The wrist cuff closes with two overlapping flaps on the palm side, and this part locks one to the other. The wearer does it with one hand, many times a week.

Take the middle of the outer flap's free end as datum. The outer flap is 47 mm wide there, with both corners rounded to 16 mm, and runs back about 60 mm. The inner flap lies under it, faced with loops. At the normal wrist size its slanting edge lies 49 to 52 mm back from the datum, over the middle 28 mm of the outer flap's width. Larger wrists slide the outer flap back by up to 9 mm.

The part is sewn to the inside of the outer flap and must not reach the skin. Leave the wearer a free end to grip. A yank on the air hose can load the closure with up to 50 N in shear. We need 30,000 a year.

The inner flap already carries loops, so this is a plain piece of hook tape, 1 mm thick and die-cut.

It measures 32 × 28 mm. Spread over about 880 mm², 50 N makes 0.057 N/mm² of shear, to be checked against the tape chosen. Set 7 mm back from the flap's end, it leaves a free lip for the fingers. Its far edge is then 39 mm back, 10 mm short of the inner flap's edge where that comes nearest. A larger wrist can use all of that before any hook meets skin.

The 28 mm width leaves about 9 mm of soft flap on either side. The corners are rounded to 4 mm, since a sharp corner is where tape starts to peel.

The model, in CadQuery:

```python
"""Cuff hook.

The origin is the middle of the hooked face, 23 mm back from the outer flap's free end.
x runs back along the flap; the tape's back, which is sewn to the flap, is at z = -1.
"""

import cadquery as cq

HOOK_T = 1
CUFF_HOOK = (32, 28)

result = cq.Workplane("XY").rect(*CUFF_HOOK).extrude(-HOOK_T).edges("|Z").fillet(4)
```
